This part carries a servo motor on its machine and holds the front bearing and shaft seal. Datum: the mounting face, z to the rear; x right and y up, seen from the rear.

- Machine: 80 mm square flange, 70 h7 pilot 3 mm forward, four M6 screws on a 90 mm circle at 45°, heads behind the flange.
- Housing tube: starts at z = 12, bore 76 mm, to be sealed with 1.5 mm O-ring cord.
- Four M4 tie screws from the rear at (22, 35.5) and every 90°, tips at z = 3.2.
- Bearing 47 x 14 mm, from z = 6.5. A plate clamps it with three M3 screws on a 56 mm circle at 30°, 150° and 270°.
- Shaft seal 32 x 5 mm, from z = -2.5.
- The winding starts at z = 22.6.

The bearing brings 540 N radially and 150 N of thrust to the rear; the motor reacts 7.2 N m. It runs at 100 °C in hose spray. 50,000 a year.

The seats are round and must share one axis, while the outline is not round. At 50,000 a year that suits an A380 die casting, with pilot, spigot, seal bore and bearing seat turned afterwards.

The flange is 8 mm thick. Between hub and rim the wall is a 3 mm web, so six ribs cross the front field and tie the hub to the rim. They stand in pairs, one each side of the three lugs that take the plate's screws.

The bearing hub ends at z = 20.35, but the bearing ends at 20.5. The 0.15 mm that stands proud makes the plate clamp the ring and not the hub.

The spigot is 75.96 mm across and 5 mm long. Its groove leaves 1.15 mm for the 1.5 mm cord, a squeeze of 23%. The M4 threads run right through, with 8.8 mm engaged. Small cored pockets lighten the corners.

The model, in FreeCAD:

```python
"""Front shield. Flange and front bearing housing; z = 0 is the mounting face."""

import FreeCAD as App
import Part
from FreeCAD import Vector
from math import asin, atan2, cos, degrees, hypot, radians, sin, sqrt, tan

PITCH = {2.5: 0.45, 3: 0.5, 4: 0.7, 6: 1.0}  # ISO coarse threads
SQUARE = 80
SIDE_R, FLANGE_CORNER_R = 330, 4  # the two sides are bowed
CHANNEL, CHANNEL_R = 26, 39.8  # corner channels clear the heads of M6 mounting screws
BODY_CORNER_R = 1
FRAME_AT = 12
BODY_SCREW = (22, 35.5)
CAST_DRAFT = 1.5
CORE_DRAFT = 3
ROOT_R = 0.5
LEAD_IN = 0.5
FLANGE_T, PILOT_D, PILOT_H, BOLT_CIRCLE, BOLT_HOLE, BOLT_SINK = 8, 70, 3, 90, 7, 7.8
FIELD_D, FIELD_AT, STEP_D, STEP_AT, SEAL_HUB_D = 64, 3.5, 48.5, 0.3, 36.4
RIB_W, RIB_AT, RIB_SPREAD, RIB_DRAFT, RIB_R = 2, -2.3, 20, 4, 0.8
LUG_ANGLES = (30, 150, 270)  # a pair of ribs straddles each retainer lug
FRONT_BEARING, FRONT_BEARING_AT = (20, 47, 14), 6.5  # 6204: bore, outside, width
FRONT_BEARING_END = FRONT_BEARING_AT + FRONT_BEARING[2]
FRONT_HUB_END = FRONT_BEARING_END - 0.15  # the outer ring stands proud, so that the retainer clamps it
FRONT_HUB_D = 53
FRONT_WEB_AT = 6.5
TRENCH_AT = 4.8
SEAL_D = 32
SEAL_W = 5
SEAL_AT = -2.5
SEAL_STOP_D = 29.6
RELIEF_D, RELIEF_AT = 42, 4.8
SPIGOT_L, SPIGOT_WALL, SPIGOT_PLAY = 5, 2.8, 0.04
O_GROOVE_W = 2
O_GROOVE_DEPTH = 1.15
O_GROOVE_FROM = 1.4
RETAINER_CIRCLE = 56
LUG_D, LUG_THREAD = 6.2, 7.5
POCKET, POCKET_D, POCKET_DEPTH = (-21.6, 35), 4.4, 9
STATOR_D = 76

ORIGIN, X, Y, Z = Vector(0, 0, 0), Vector(1, 0, 0), Vector(0, 1, 0), Vector(0, 0, 1)


def outline(origin, across, *corners):
    """An upright face from corners (u, v) or (u, v, radius), u along across and v along Z."""
    points = [origin + across * c[0] + Z * c[1] for c in corners]
    ends = []
    for i, corner in enumerate(corners):
        p = points[i]
        if len(corner) == 3:
            radius = corner[2]
            a = (points[i - 1] - p).normalize()
            b = (points[(i + 1) % len(points)] - p).normalize()
            half = a.getAngle(b) / 2
            first, last = p + a * (radius / tan(half)), p + b * (radius / tan(half))
            middle = p + (a + b).normalize() * (radius / sin(half) - radius)
            ends.append((first, middle, last))
        else:
            ends.append((p,))
    edges = []
    for i, corner in enumerate(ends):
        edges.append(Part.LineSegment(ends[i - 1][-1], corner[0]).toShape())
        if len(corner) == 3:
            edges.append(Part.Arc(*corner).toShape())
    return Part.Face(Part.Wire(edges))


def turned(*corners):
    """A solid from corners (radius, z), revolved about Z."""
    return outline(ORIGIN, X, *corners).revolve(ORIGIN, Z, 360)


def polar(radius, angle):
    return radius * cos(radians(angle)), radius * sin(radians(angle))


def lean(height, angle):
    return height * tan(radians(angle))


def pinwheel(point):
    x, y = point
    return [(x, y), (-y, x), (-x, -y), (y, -x)]


BOLT_HOLES = pinwheel(polar(BOLT_CIRCLE / 2, 45))
RETAINER_SCREWS = [polar(RETAINER_CIRCLE / 2, a) for a in LUG_ANGLES]


def side_corner(y, radius, inset):
    """The arc (x, y, radius, from, to) that rounds a bowed side into a straight edge above it."""
    angle = degrees(asin(y / (SIDE_R - radius)))
    x = SQUARE / 2 - SIDE_R + (SIDE_R - radius) * cos(radians(angle))
    return x, y, radius - inset, angle, 90


def bowed_square(quarter, inset, z):
    """A closed wire from the arcs of its first quarter; straight lines join the arcs."""
    angle = quarter[0][3]
    upper = [(SQUARE / 2 - SIDE_R, 0, SIDE_R - inset, -angle, angle)] + quarter
    upper += [(-x, y, r, 180 - b, 180 - a) for x, y, r, a, b in reversed(quarter)]
    arcs = upper + [(-x, -y, r, a + 180, b + 180) for x, y, r, a, b in upper]

    def point(arc, angle):
        u, v = polar(arc[2], angle)
        return Vector(arc[0] + u, arc[1] + v, z)

    edges = []
    for i, arc in enumerate(arcs):
        x, y, r, a, b = arc
        last, start = point(arcs[i - 1], arcs[i - 1][4]), point(arc, a)
        if last.distanceToPoint(start) > 1e-5:
            edges.append(Part.LineSegment(last, start).toShape())
        edges.append(Part.makeCircle(r, Vector(x, y, z), Z, min(a, b), max(a, b)))
    return Part.Wire(edges)


def flange_outline(inset, z):
    return bowed_square([side_corner(SQUARE / 2 - FLANGE_CORNER_R, FLANGE_CORNER_R, inset)], inset, z)


def body_section(inset, z):
    """The outline of frame and shields, with its four corner channels."""
    r = BODY_CORNER_R
    near = CHANNEL + r
    far = sqrt((CHANNEL_R + r) ** 2 - near ** 2)
    angle = degrees(atan2(near, far))
    return bowed_square([
        side_corner(CHANNEL - r, r, inset),
        (far, near, r + inset, -90, angle - 180),
        (0, 0, CHANNEL_R - inset, angle, 90 - angle),
        (near, far, r + inset, -90 - angle, -180),
        (CHANNEL - r, SQUARE / 2 - r, r - inset, 0, 90),
    ], inset, z)


def drafted(section, bottom, top):
    """A solid between two heights whose sides lean in by the cast draft from z = 0 up."""
    return Part.makeLoft([section(lean(z, CAST_DRAFT), z) for z in (bottom, top)], True, True)


def spigot_corners(bore):
    """Outside of a shield's spigot from its root to its end: O-ring groove and lead-in."""
    r, groove = (bore - SPIGOT_PLAY) / 2, bore / 2 - O_GROOVE_DEPTH
    return [(r, 0), (r, O_GROOVE_FROM), (groove, O_GROOVE_FROM), (groove, O_GROOVE_FROM + O_GROOVE_W),
            (r, O_GROOVE_FROM + O_GROOVE_W), (r, SPIGOT_L - LEAD_IN), (r - LEAD_IN, SPIGOT_L)]


def tapped_hole(d, depth):
    """A blind tapped hole down from z = 0, drilled three pitches deeper than its thread."""
    core, drilled = (d - PITCH[d]) / 2, depth + 3 * PITCH[d]
    return turned((0, 0), (d / 2, 0), (d / 2, -depth), (core, -depth), (core, -drilled), (0, -drilled - lean(core, 20)))


pilot, field, step, hub, seal = PILOT_D / 2, FIELD_D / 2, STEP_D / 2, SEAL_HUB_D / 2, SEAL_D / 2
seat, rim, end = FRONT_BEARING[1] / 2, STATOR_D / 2 - SPIGOT_WALL, FRAME_AT + SPIGOT_L

shield = drafted(flange_outline, 0, FLANGE_T)
shield = shield.fuse(drafted(body_section, FLANGE_T, FRAME_AT)).removeSplitter()
# pilot, and the spigot that enters the frame
shield = shield.fuse([
    turned((0, -PILOT_H), (pilot - LEAD_IN, -PILOT_H), (pilot, LEAD_IN - PILOT_H), (pilot, 0), (0, 0)),
    turned((0, FRAME_AT), *[(r, FRAME_AT + z) for r, z in spigot_corners(STATOR_D)], (0, end)),
]).removeSplitter()
# stepped field in front, cored room behind
shield = shield.cut(turned((hub, -PILOT_H), (field, -PILOT_H), (field - 0.5, FIELD_AT, 0.8), (step + 0.3, FIELD_AT, 0.8),
                           (step, STEP_AT, 0.5), (hub + 0.3, STEP_AT, 0.8)))
shield = shield.cut(turned((0, FRONT_WEB_AT), (field, FRONT_WEB_AT), (field + 1, TRENCH_AT, 0.8),
                           (rim - lean(end - TRENCH_AT, 2), TRENCH_AT, 0.8), (rim, end), (0, end)))
# bearing hub, with three lugs for the retainer
root = FRONT_HUB_D / 2 + lean(FRONT_HUB_END - FRONT_WEB_AT, 2)
shield = shield.fuse(turned((0, FRONT_HUB_END), (FRONT_HUB_D / 2, FRONT_HUB_END), (root, FRONT_WEB_AT, 1.5), (root + 3, FRONT_WEB_AT),
                            (root + 3, FRONT_WEB_AT - 1), (0, FRONT_WEB_AT - 1))).removeSplitter()
lug_foot = FRONT_WEB_AT - 0.5
lug_h = FRONT_HUB_END - lug_foot
shield = shield.fuse([Part.makeCone(LUG_D / 2 + lean(lug_h, CAST_DRAFT), LUG_D / 2, lug_h, Vector(x, y, lug_foot))
                      for x, y in RETAINER_SCREWS]).removeSplitter()
# six ribs
top, foot, low = RIB_W / 2, RIB_W / 2 + lean(FIELD_AT + 0.5 - RIB_AT, RIB_DRAFT), FIELD_AT + 0.5
rib = outline(X * (hub - 0.5), Y, (-foot, low), (-top, RIB_AT, RIB_R), (top, RIB_AT, RIB_R), (foot, low))
rib = rib.extrude(X * (field - hub + 1))
shield = shield.fuse([rib.rotated(ORIGIN, Z, a + side * RIB_SPREAD) for a in LUG_ANGLES for side in (-1, 1)]).removeSplitter()
# the ribs' roots are the short edges in the field, apart from those that end on the seams at y = 0
roots = [e for e in shield.Edges
         if e.Length < 8
         and -PILOT_H + 0.1 < e.CenterOfMass.z < FIELD_AT + 0.1
         and hypot(e.CenterOfMass.x, e.CenterOfMass.y) < field + 0.1
         and all(abs(v.Y) > 0.1 for v in e.Vertexes)]
shield = shield.makeFillet(ROOT_R, roots)
# seal bore and bearing seat
shield = shield.cut(turned((0, -PILOT_H), (seal + 0.3, -PILOT_H), (seal, 0.3 - PILOT_H), (seal, SEAL_AT + SEAL_W), (SEAL_STOP_D / 2, SEAL_AT + SEAL_W),
                           (SEAL_STOP_D / 2, RELIEF_AT), (RELIEF_D / 2, RELIEF_AT), (RELIEF_D / 2, FRONT_BEARING_AT), (seat, FRONT_BEARING_AT),
                           (seat, FRONT_HUB_END - LEAD_IN), (seat + LEAD_IN, FRONT_HUB_END), (0, FRONT_HUB_END)))
for x, y in BOLT_HOLES:
    shield = shield.cut(Part.makeCylinder(BOLT_HOLE / 2, FLANGE_T + 0.1, Vector(x, y, 0)))
    shield = shield.cut(Part.makeCone(BOLT_SINK / 2, 0, BOLT_SINK / 2, Vector(x, y, 0)))
for x, y in pinwheel(BODY_SCREW):
    shield = shield.cut(Part.makeCylinder(4 / 2, FRAME_AT + 2, Vector(x, y, -1)))  # M4
for x, y in pinwheel(POCKET):  # cored pockets lighten the corners
    shield = shield.cut(Part.makeCone(POCKET_D / 2 - lean(POCKET_DEPTH, CORE_DRAFT), POCKET_D / 2, POCKET_DEPTH,
                                      Vector(x, y, FRAME_AT - POCKET_DEPTH)))
for x, y in RETAINER_SCREWS:
    shield = shield.cut(tapped_hole(3, LUG_THREAD).translated(Vector(x, y, FRONT_HUB_END)))

result = shield.removeSplitter()
Part.show(result)
```
